- Job: the housing that collects air from a robot vacuum's impeller and blows it to the rear. It also joins the dust bin to the air channel below.
- Datum: fan axis; z = 0 is the top of the channel's foam seal as fitted; x to the rear.
- Impeller: 56 mm across, 26 mm eye facing down, from z = 2.6 to 13.4, at 14,000 rpm.
- Motor cover: its flat face closes the housing at z = 15. Four 2.2 × 6.5 mm tapping screws hold its 1.8 mm plate, at (19.5, 30), (-26.5, 28), (-31.5, -26.5) and (14, -44).
- Channel below: x = -60.5 to 17; half-width 36.5 as far as x = -39.5, then tapering to 12. Its wall tops are at z = -1.9, the seal 3 mm thick when free.
- Bin: outlet 69 × 10.5 mm with round ends, at x = -53.5; underside at z = 5.5, sealed by a 3 mm foam ring.
- Supports: three rubber grommets, for 8 mm holes in a 1.5 mm panel, at (2, 45), (-28, -45) and (2, -52).
- Load: 1 kPa, vibration. 60,000 a year.

Two air paths meet here, so one ABS moulding serves as scroll and as lid of the channel. Its 1.8 mm floor spreads forward over the whole channel and squeezes the foam from 3 to 1.9 mm.

Air from the bin comes down through a 69 × 10.5 mm port. The port's collar rises to z = 3.5, which leaves 2 mm for the upper foam ring. The air then runs under the floor and up through a 26 mm eye with a chamfered lip.

The spiral wall starts at radius 30, 2 mm from the impeller, and opens steadily to 41. Its outlet faces the rear, about 19.7 × 13.2 mm.

Three ears, thinned to 1.5 mm, hold the grommets, so the mounting screws never touch the scroll and carry little vibration into the body. Four bosses round the spiral take the cover's screws.

Spiral and bosses open upward, so no slides are needed. The sprue is on the flat underside, next to the eye.

The model, in FreeCAD:

```python
"""Fan scroll. The origin lies on the fan's axis, but at ground level: the brief's z = 0 is FAN_FLOOR, 21.5 up. OUTLET_X and FAN_X count from the robot's centre."""

import math
import FreeCAD as App
import Part
from FreeCAD import Vector

DRAFT = 0.7  # degrees
SMALL_PILOT = 1.7
SMALL_BOSS = 4.6
OUTLET_X = 57.5
DUCT_L = 69
DUCT_W = 10.5
SEAL_Z = 25
SEAL_W = 4
FAN_X = 111
FAN_FLOOR = 21.5
FAN_TOP = 36.5
FAN_WALL = 1.8
EYE_D = 26
VOLUTE = [(-40, 30), (5, 31.2), (50, 32.6), (105, 34.2), (160, 36), (215, 38.2), (270, 41)]  # angle, radius
FAN_SCREWS = [(19.5, 30), (-26.5, 28), (-31.5, -26.5), (14, -44)]
FAN_MOUNTS = [(2, 45), (-28, -45), (2, -52)]
EAR_T = 1.5


def tan(angle):
    return math.tan(math.radians(angle))


def polar(r, angle):
    return r * math.cos(math.radians(angle)), r * math.sin(math.radians(angle))


def slot(length, width, at, z, turn=90):
    r = width / 2
    c = length / 2 - r
    wire = Part.Wire([
        Part.LineSegment(Vector(-c, -r, 0), Vector(c, -r, 0)).toShape(),
        Part.Arc(Vector(c, -r, 0), Vector(c + r, 0, 0), Vector(c, r, 0)).toShape(),
        Part.LineSegment(Vector(c, r, 0), Vector(-c, r, 0)).toShape(),
        Part.Arc(Vector(-c, r, 0), Vector(-c - r, 0, 0), Vector(-c, -r, 0)).toShape(),
    ])
    wire.Placement = App.Placement(Vector(at[0], at[1], z), App.Rotation(Vector(0, 0, 1), turn))
    return wire


def drafted_slot(length, width, at, root, tip, draft):
    """A slot's solid from height root to height tip, narrowing by the draft."""
    inset = 2 * abs(tip - root) * tan(draft)
    return Part.makeLoft([slot(length, width, at, root), slot(length - inset, width - inset, at, tip)], True, True)


def whole(half):
    """A right half's corners, closed by their mirror images."""
    return [*half, *[(x, -y) for x, y in reversed(half)]]


def posts(d, places, root, tip, draft=DRAFT):
    """Round bosses or cored holes, d across at the tip."""
    high, foot = abs(tip - root), min(root, tip)
    if not draft:
        return [Part.makeCylinder(d / 2, high, Vector(x, y, foot)) for x, y in places]
    radii = (d / 2 + high * tan(draft), d / 2)[::1 if tip > root else -1]
    return [Part.makeCone(*radii, high, Vector(x, y, foot)) for x, y in places]


def pilots(d, places, mouth, floor):
    """Cored holes for tapping screws, d across where the thread bites."""
    return posts(d - 2 * (abs(floor - mouth) - 4) * tan(0.55), places, mouth, floor, 0.55)


FAN_DUCT, FAN_DUCT_R = whole([(OUTLET_X - 7, DUCT_L / 2 + 2), (OUTLET_X + 14, DUCT_L / 2 + 2), (FAN_X + 17, 12)]), 6


def fan_duct_plate(more, z0, z1):
    """The channel from the bin's outlet to the fan's eye."""
    points = [Vector(x - FAN_X, y, z0) for x, y in corners(FAN_DUCT, more)]
    plate = Part.Face(Part.makePolygon(points + points[:1])).extrude(Vector(0, 0, z1 - z0))
    upright = [e for e in plate.Edges if e.BoundBox.ZLength > (z1 - z0) / 2]
    return plate.makeFillet(FAN_DUCT_R + more, upright)


def corners(points, more):
    """A clockwise polygon's corners with its sides moved outward."""
    out = []
    for a, b, c in zip([points[-1], *points], points, [*points[1:], points[0]]):
        m, n = (Vector(p[1] - q[1], q[0] - p[0], 0).normalize() for p, q in ((a, b), (b, c)))
        shift = (m + n) * (more / (1 + m.dot(n)))
        out.append((b[0] + shift.x, b[1] + shift.y))
    return out


def inward(side, u):
    """The normal to the left of an edge."""
    t = side.tangentAt(u)
    return Vector(-t.y, t.x, 0)


def volute(more, inset, z):
    """The scroll's outline round the fan's axis, with its outlet toward the rear, drawn in by the inset."""
    spiral = [Vector(*polar(r + more, angle), z) for angle, r in VOLUTE]
    x, y, outer = spiral[0].x, spiral[0].y, spiral[-1].y
    outlet = [(x, outer)] if more else [(x + 6, outer), (x + 6, y - 2), (x, y - 2)]
    points = [spiral[-1], *[Vector(px, py, z) for px, py in outlet], spiral[0]]
    sides = [Part.makeLine(a, b) for a, b in zip(points, points[1:])]
    sides += [Part.Arc(*spiral[k:k + 3]).toShape() for k in (0, 2, 4)]

    # Corners that point into the scroll become arcs, the others stay sharp
    tails, bends, heads = [], [], []
    for side, after in zip(sides, sides[1:] + sides[:1]):
        corner = side.valueAt(side.LastParameter)
        m, n = inward(side, side.LastParameter), inward(after, after.FirstParameter)
        if m.cross(n).z < 0:
            tails.append(corner + m * inset)
            bends.append(corner + (m + n).normalize() * inset)
            heads.append(corner + n * inset)
        else:
            sharp = corner + (m + n) * (inset / (1 + m.dot(n)))
            tails.append(sharp)
            bends.append(None)
            heads.append(sharp)

    edges = []
    for i, side in enumerate(sides):
        start, end = heads[i - 1], tails[i]
        if i < len(points) - 1:
            edges.append(Part.LineSegment(start, end).toShape())
        else:
            u = (side.FirstParameter + side.LastParameter) / 2
            edges.append(Part.Arc(start, side.valueAt(u) + inward(side, u) * inset, end).toShape())
        if bends[i] is not None:
            edges.append(Part.Arc(end, bends[i], heads[i]).toShape())
    return Part.Wire(edges)


def drafted_volute(more, root, tip):
    """The scroll's solid from height root to height tip, narrowing by the draft."""
    # The tiny inset at the root gives both outlines the same corner arcs
    return Part.makeLoft([volute(more, 0.002, root), volute(more, abs(tip - root) * tan(DRAFT), tip)], True, True)


floor, port = FAN_FLOOR + FAN_WALL, (OUTLET_X - FAN_X, 0)

scroll = fan_duct_plate(SEAL_W - 1, FAN_FLOOR, floor)
scroll = scroll.fuse(drafted_volute(FAN_WALL + 0.2, FAN_FLOOR, FAN_TOP))
for boss in posts(SMALL_BOSS, FAN_SCREWS, FAN_FLOOR, FAN_TOP):
    scroll = scroll.fuse(boss)
for x, y in FAN_MOUNTS:
    r = math.hypot(x, y)
    ear = slot(26, 13, (x - 6.5 * x / r, y - 6.5 * y / r), FAN_FLOOR, math.degrees(math.atan2(y, x)))
    scroll = scroll.fuse(Part.Face(ear).extrude(Vector(0, 0, EAR_T)))
scroll = scroll.fuse(drafted_slot(DUCT_L + 2 * SEAL_W - 0.2, DUCT_W + 2 * SEAL_W - 0.6, port, floor, SEAL_Z, 2))
scroll = scroll.removeSplitter()

scroll = scroll.cut(drafted_volute(0, FAN_TOP + 0.5, floor))
scroll = scroll.cut(drafted_slot(DUCT_L + 0.3, DUCT_W + 0.3, port, FAN_FLOOR, SEAL_Z, 2))
scroll = scroll.cut(Part.makeCylinder(EYE_D / 2, FAN_WALL, Vector(0, 0, FAN_FLOOR)))
scroll = scroll.cut(Part.makeCone(EYE_D / 2 + 0.8, EYE_D / 2, 0.8, Vector(0, 0, FAN_FLOOR)))
for hole in posts(8, FAN_MOUNTS, FAN_FLOOR, FAN_FLOOR + EAR_T, 0):
    scroll = scroll.cut(hole)
for pilot in pilots(SMALL_PILOT, FAN_SCREWS, FAN_TOP, floor):
    scroll = scroll.cut(pilot)

result = scroll.removeSplitter()
Part.show(result)
```
